This core carries the output winding of a 450 kVA, 50 Hz alternator and leads the magnetic flux of its four-pole rotor, about 63 mWb a pole. All sizes are about the shaft's axis: the rotor is 405 mm in diameter and 330 long and needs an air gap of 2 to 3; the steel shell outside is bored to 658, with an 8 mm wall. Eight M14 tie rods pass inside the shell on a 640 circle, the first 22.5 degrees from the top, and cooling air must flow along there too. The winding has 48 coils in two layers, each of five turns of fourteen 1.6 mm wires. A short circuit twists the core with an estimated 22 kN m. Production is 200 a year.

Changing flux would heat solid iron, so the core is stacked from 0.5 mm sheets, 660 of them. At 132,000 sheets a year a stamping die pays. The stack is welded along its back.

A bore of 410 leaves a gap of 2.5. Two-layer coils need as many slots as coils, so there are 48. Each is 14 × 42 and holds ten conductors of 28 mm², just under half its area. The mouths are 4 wide, enough to feed in 1.6 wire.

Eight flats at 306 from the axis make way for air and tie rods. Behind the slots 56 mm of iron remain, carrying half a pole's flux: 0.0315 / (0.056 × 0.33) = 1.7 T. Flats 5 mm deeper would make it 1.9 T, where this steel saturates.

The lands between the flats measure 658.35, for a 0.35 shrink fit. Six reamed holes, in the top and bottom lands, take 10 mm dowels. Alone these would see 22,000 / 0.329 / 471 = 142 MPa.

CAD program (build123d, mm):

```python
"""Stator core. x runs along the shaft's axis, from the face of the engine's flywheel housing; z is up."""

from math import acos, cos, radians, sin, sqrt, tan
from build123d import *

PRESS = 0.04
RING_SHRINK = 0.35
DOWEL_D = 10
DOWEL_L = 24
DOWEL_SEAT_D = DOWEL_D - PRESS / 2  # P7
BARREL_R = 337
SHELL_WALL = 8
SHELL_R = BARREL_R - SHELL_WALL
TIES = 8
CORE_X = (360, 690)
STATOR_BORE = 410
CORE_BACK_R = 306
CORE_PIN_X = 560, 600, 640  # dowels through the shell into the top and bottom lands: 37 kN m besides the shrink fit's 14, against 22 of a short circuit
SLOTS = 48
SLOT_W = 14
SLOT_R = (208, 250)
ADD = Mode.ADD
CUT = Mode.SUBTRACT
HERE, UPSIDE_DOWN = Location(), Rot(180, 0, 0)


def polar(radius, angle):
    return radius * cos(radians(angle)), radius * sin(radians(angle))


def bent_line(points, radii, closed=False):
    """Straights through the points, with a tangent arc at each corner that has a radius."""
    points, corners, edges = [Vector(p) for p in points], [], []
    for k, (corner, radius) in enumerate(zip(points, radii)):
        if radius and (closed or 0 < k < len(points) - 1):
            back, on = (points[k - 1] - corner).normalized(), (points[(k + 1) % len(points)] - corner).normalized()
            half = acos(back.dot(on)) / 2
            corners.append((corner + back * (radius / tan(half)), corner + (back + on).normalized() * (radius / sin(half) - radius), corner + on * (radius / tan(half))))
        else:
            corners.append((corner,))
    for k, corner in enumerate(corners):
        if len(corner) == 3:
            edges.append(Edge.make_three_point_arc(*corner))
        following = corners[(k + 1) % len(corners)][0]
        if (closed or k < len(corners) - 1) and (following - corner[-1]).length > 1e-6:
            edges.append(Edge.make_line(corner[-1], following))
    return Wire(edges)


def outline(corners, radius=0):
    """A closed outline through corners (u, v) or (u, v, radius)."""
    return bent_line([c[:2] for c in corners], [c[2] if len(c) > 2 else radius for c in corners], closed=True)


def oblong(u0, u1, v0, v1, radius=0):
    (u0, u1), (v0, v1) = sorted((u0, u1)), sorted((v0, v1))
    return outline([(u0, v0), (u1, v0), (u1, v1), (u0, v1)], radius)


def circle(d, u=0, v=0):
    return Wire.make_circle(d / 2, Plane(origin=(u, v, 0)))


def both_halves(corners):
    """The corners, then their mirror images across u = 0."""
    return [*corners, *[(-c[0], *c[1:]) for c in reversed(corners) if c[0]]]


def prism(axis, shape, start, end, mode=ADD, holes=()):
    """Extrudes an outline along X (drawn in y, z), Y (x, z) or Z (x, y)."""
    plane, way = {"X": (Plane.YZ, Vector(1, 0, 0)), "Y": (Plane.XZ, Vector(0, 1, 0)), "Z": (Plane.XY, Vector(0, 0, 1))}[axis]
    sketch = Face(shape if isinstance(shape, Wire) else outline(shape), list(holes))
    add(Solid.extrude(Pos(way * start) * plane.location * sketch, way * (end - start)), mode=mode)


def slab(x0, x1, y0, y1, z0, z1, mode=ADD):
    prism("Z", oblong(x0, x1, y0, y1), z0, z1, mode)


def disc(axis, d, start, end, at=(0, 0), mode=ADD, bore=0):
    prism(axis, circle(d, *at), start, end, mode, [circle(bore, *at)] if bore else ())


def about_shaft(count, start=0):
    return Locations(*[Rot(start + 360 * k / count, 0, 0) for k in range(count)])


def core_pin_seats():
    return [Pos(x, 0, 0) * turn * Pos(0, 0, BARREL_R) for x in CORE_PIN_X for turn in (HERE, UPSIDE_DOWN)]


def core_pin_holes():
    with Locations(*core_pin_seats()):
        disc("Z", DOWEL_SEAT_D, -DOWEL_L - 2, 0, mode=CUT)


def toothed_ring(radius, count, notch):
    """A circle with a notch repeated round it; the notch is half of its corners (across, radial), from the circle on."""
    mouth = (notch[0][0], sqrt(radius ** 2 - notch[0][0] ** 2))
    corners, edges = [Vector(c) for c in both_halves([mouth, *notch])], []
    for angle in [360 * k / count for k in range(count)]:
        points = [corner.rotate(Axis.Z, angle) for corner in corners]
        edges += [Edge.make_line(a, b) for a, b in zip(points, points[1:])]
        edges.append(Edge.make_three_point_arc(points[-1], polar(radius, 90 + angle + 180 / count), corners[0].rotate(Axis.Z, angle + 360 / count)))
    return Wire(edges)


def stator_stack():
    bore = toothed_ring(STATOR_BORE / 2, SLOTS, [(2, SLOT_R[0]), (SLOT_W / 2, SLOT_R[0]), (SLOT_W / 2, SLOT_R[1])])
    with BuildPart() as core:
        prism("X", circle(2 * SHELL_R + RING_SHRINK), *CORE_X, holes=[bore])
        with about_shaft(TIES, 180 / TIES):  # flats for the cooling air and the tie rods
            slab(*CORE_X, -100, 100, CORE_BACK_R, BARREL_R, CUT)
    return core.part


stack = stator_stack()
with BuildPart() as core:
    add(stack)
    core_pin_holes()

result = core.part
```
